A drone's upright backbone stands between its two batteries, carries the hull covers and cools a 4 W processor. Coordinates are x from the mid-plane, y aft of the bulkhead and z above the deck. M3 screws enter through the deck at (x, y) = (0, 117), (±18, 64) and (±18, 161); the bulkhead at z = 17 and 82; the top cover, z = 129, at y = 14, 92 and 170; the tail, y = 186, at z = 9, 48.5 and 92; and both flanks, x = ±20, at y = 36 and 176, z = 13 and 86. A 96 x 60 board lies at x = 7, centred on (y, z) = (121, 67), with holes 86 x 50 apart; its 30 mm square processor faces inward at x = 4, y = 113. A 40 mm fan at x = -5, centred on (50, 51) and held by M3 screws at (34, 35) and (66, 67), blows toward -x and aft. Batteries may pull 132 N aft at the tail's middle screw. 20,000 a year.

One piece has to be both structure and heat sink, so I die-cast it in A380, parted along the mid-plane. The web is 2 mm thick inside an 8 mm wide rim, which gives bending stiffness for little metal. Lugs and bosses take the M3 threads, most of them 7.5 mm deep.

A flat frame on one line of screws would rock sideways. Two cross feet reach 21 mm each way and are cast 0.8 mm long, then milled flat to the deck.

The processor's seat stops 0.5 mm short of it, leaving room for a squeezed thermal pad. Behind lie eight fins, 76 mm long and 14 high, in the fan's stream. They offer about 0.017 m²; at 25 W/m²K, 4 W warms them by some 9 K. A 36 mm opening lets the fan draw through the web. The fins taper by 1.7° a side, so they leave the die.

The model, in CadQuery:

```python
"""Centre frame. The brief's y and z start at the bulkhead and the deck, which lie here at y = -72 and z = 283."""

import math
import cadquery as cq

WALL = 2
CAST_DRAFT = 2
SIDES = (1, -1)
DECK_Z = 283
TOP_Z = 414
BULKHEAD_Y = -72
SPINE_END_Y = 116
SPINE_HALF = 24
KEEL_T, KEEL_HALF, KEEL_TOP_Z, TAP_DEPTH = 2, 4, 390, 7.5
KEEL_FOOT, KEEL_POSTS, KEEL_FRONT, KEEL_REAR = 45, (-58, 20, 98), (300, 365), (292, 375)  # tapped lugs
OUTRIGGER_Y, OUTRIGGER_HALF, OUTRIGGER_W, OUTRIGGER_T = (-8, 89), 21, 7, 6  # cross feet that steady the tower in roll
OUTRIGGER_SCREWS = [(s * (OUTRIGGER_HALF - 3), y) for s in SIDES for y in OUTRIGGER_Y]
FLANK_SCREWS, WELL_DEPTH = [(y, z) for y in (-36, 104) for z in (296, 369)], 2
FIN_Y, FIN_Z, FIN_PITCH, FINS, FIN_HEIGHT = (11, 87), 318, 8, 8, 14
FAN_AT = (-22, 334)
FAN_X = -5
FAN_SIZE = 40
FAN_PITCH = 32
CORE_AT = (49, 350)
CORE_X = 7
CORE_HOLES = [(u, v) for u in (-43, 43) for v in (-25, 25)]
COMPUTER_AT, COMPUTER_SIZE = (-8, 0), (30, 3)
THERMAL_GAP = 0.5
BATTERY_Z = 331.5


def slope(angle):
    return math.tan(math.radians(angle))


def rect(u0, u1, v0, v1):
    return [(u0, v0), (u1, v0), (u1, v1), (u0, v1)]


def around(centre, width, height):
    return rect(centre[0] - width / 2, centre[0] + width / 2, centre[1] - height / 2, centre[1] + height / 2)


def shrunk(corners, by):
    """An anticlockwise outline with every side moved inward."""
    points, out = [cq.Vector(*c) for c in corners], []
    for before, here, after in zip(points[-1:] + points, points, points[1:] + points[:1]):
        a, b = (cq.Vector(0, 0, 1).cross(side.normalized()) for side in (here - before, after - here))
        out.append((here + (a + b) * (by / (1 + a.dot(b)))).toTuple()[:2])
    return out


def pad(x, corners, depth, taper=0, radius=0):
    """Extrudes a (y, z) outline from a plane at x, backward if the depth is negative; the taper narrows it on its way."""
    side = 1 if depth > 0 else -1
    points = [(u, side * v) for u, v in corners][::side]
    sketch = cq.Sketch().polygon([*points, points[0]])
    if radius:
        sketch = sketch.vertices().fillet(radius)
    plane = cq.Plane(origin=(x, 0, 0), xDir=(0, 1, 0), normal=(side, 0, 0))
    return cq.Workplane(plane).placeSketch(sketch).extrude(abs(depth), taper=taper)


def pegs(x, spots, d, depth, draft):
    """Round bosses standing on a plane at x, d across at their root."""
    tip = d / 2 - abs(depth) * slope(draft)
    along = cq.Vector(1 if depth > 0 else -1, 0, 0)
    return cq.Workplane().newObject(
        [cq.Solid.makeCone(d / 2, tip, abs(depth), cq.Vector(x, y, z), along) for y, z in spots]
    )


def fan_screws():
    return [(FAN_AT[0] + s * FAN_PITCH / 2, FAN_AT[1] + s * FAN_PITCH / 2) for s in SIDES]


def core_screws():
    return [(CORE_AT[0] + u, CORE_AT[1] + v) for u, v in CORE_HOLES]


def frame_taps():
    """The centre frame's M3 holes, except those in the cross feet: mouth and direction."""
    well = SPINE_HALF - WELL_DEPTH - WALL
    return [((0, KEEL_FOOT, DECK_Z), (0, 0, 1)), *[((0, y, TOP_Z - WALL), (0, 0, -1)) for y in KEEL_POSTS],
            *[((0, BULKHEAD_Y, z), (0, 1, 0)) for z in KEEL_FRONT], *[((0, SPINE_END_Y - WALL, z), (0, -1, 0)) for z in (*KEEL_REAR, BATTERY_Z)],
            *[((s * well, y, z), (-s, 0, 0)) for s in SIDES for y, z in FLANK_SCREWS],
            *[((CORE_X, y, z), (-1, 0, 0)) for y, z in core_screws()], *[((FAN_X, y, z), (1, 0, 0)) for y, z in fan_screws()]]


def frame_casting(stock=0.8):
    """Upright backbone and heat sink, which carries bulkhead, flanks, tail and top. stock: under its cross feet"""
    back, face = SPINE_END_Y - WALL, KEEL_T / 2
    edge = [(BULKHEAD_Y, DECK_Z), (back - 9, DECK_Z), (back, DECK_Z + 4.7), (back, KEEL_TOP_Z), (BULKHEAD_Y, KEEL_TOP_Z)]
    lugs = [rect(KEEL_FOOT - 3.3, KEEL_FOOT + 3.3, DECK_Z + 1, DECK_Z + 12), *[rect(y - 3.3, y + 3.3, KEEL_TOP_Z - 1.5, TOP_Z - WALL) for y in KEEL_POSTS],
            *[rect(BULKHEAD_Y + 1, BULKHEAD_Y + 12, z - 3.3, z + 3.3) for z in KEEL_FRONT], *[rect(back - 12, back - 1, z - 3.3, z + 3.3) for z in (*KEEL_REAR, BATTERY_Z)]]

    half = pad(0, edge, KEEL_HALF, CAST_DRAFT, 4)
    half = half.cut(pad(KEEL_HALF, shrunk(edge, 2.2), face - KEEL_HALF, 6, 2))
    for lug in lugs:
        half = half.union(pad(0, lug, KEEL_HALF - 0.7, 3, 0.8))
    for y in OUTRIGGER_Y:
        foot = rect(y - OUTRIGGER_W / 2, y + OUTRIGGER_W / 2, DECK_Z - stock, DECK_Z + OUTRIGGER_T)
        half = half.union(pad(0, foot, OUTRIGGER_HALF, 1.2, 0.6))
    half = half.union(pegs(0, FLANK_SCREWS, 7, SPINE_HALF - WELL_DEPTH - WALL, 1.3))
    casting = half.union(half.mirror("YZ"))

    casting = casting.union(pegs(face, core_screws(), 6.8, CORE_X - face, 3))
    casting = casting.union(pegs(-face, fan_screws(), 6.8, FAN_X + face, 3))
    fan_ring = (
        cq.Workplane("XY", origin=(0, *FAN_AT))
        .polyline([(-face, FAN_SIZE / 2 - 1.7), (-face, FAN_SIZE / 2 + 0.5), (FAN_X, FAN_SIZE / 2 + 0.2), (FAN_X, FAN_SIZE / 2 - 1.3)])
        .close()
        .revolve(360, (0, 0, 0), (1, 0, 0))
    )
    casting = casting.union(fan_ring)
    for k in range(FINS):
        casting = casting.union(pad(-face, rect(*FIN_Y, FIN_Z + k * FIN_PITCH - 1, FIN_Z + k * FIN_PITCH + 1), -FIN_HEIGHT, 1.7))
    seat = (CORE_AT[0] + COMPUTER_AT[0], CORE_AT[1] + COMPUTER_AT[1])
    casting = casting.union(pad(face, around(seat, COMPUTER_SIZE[0], COMPUTER_SIZE[0]), CORE_X - COMPUTER_SIZE[1] - THERMAL_GAP - face, 10, 2))
    for side in SIDES:
        casting = casting.cut(pegs(0, [FAN_AT], FAN_SIZE - 4, side * face, -8))
    return casting


below_deck = cq.Workplane("XY", origin=(0, 0, DECK_Z - 10)).box(60, 300, 10, centered=(True, True, False))
foot_holes = cq.Workplane("XY", origin=(0, 0, DECK_Z)).pushPoints(OUTRIGGER_SCREWS).circle(1.5).extrude(OUTRIGGER_T)
frame = frame_casting().cut(below_deck).cut(foot_holes)
for radius, depth in ((1.5, TAP_DEPTH), (1.25, TAP_DEPTH + 1.5)):
    taps = [cq.Solid.makeCylinder(radius, depth, cq.Vector(*mouth), cq.Vector(*along)) for mouth, along in frame_taps()]
    frame = frame.cut(cq.Workplane().newObject(taps))

result = frame
```
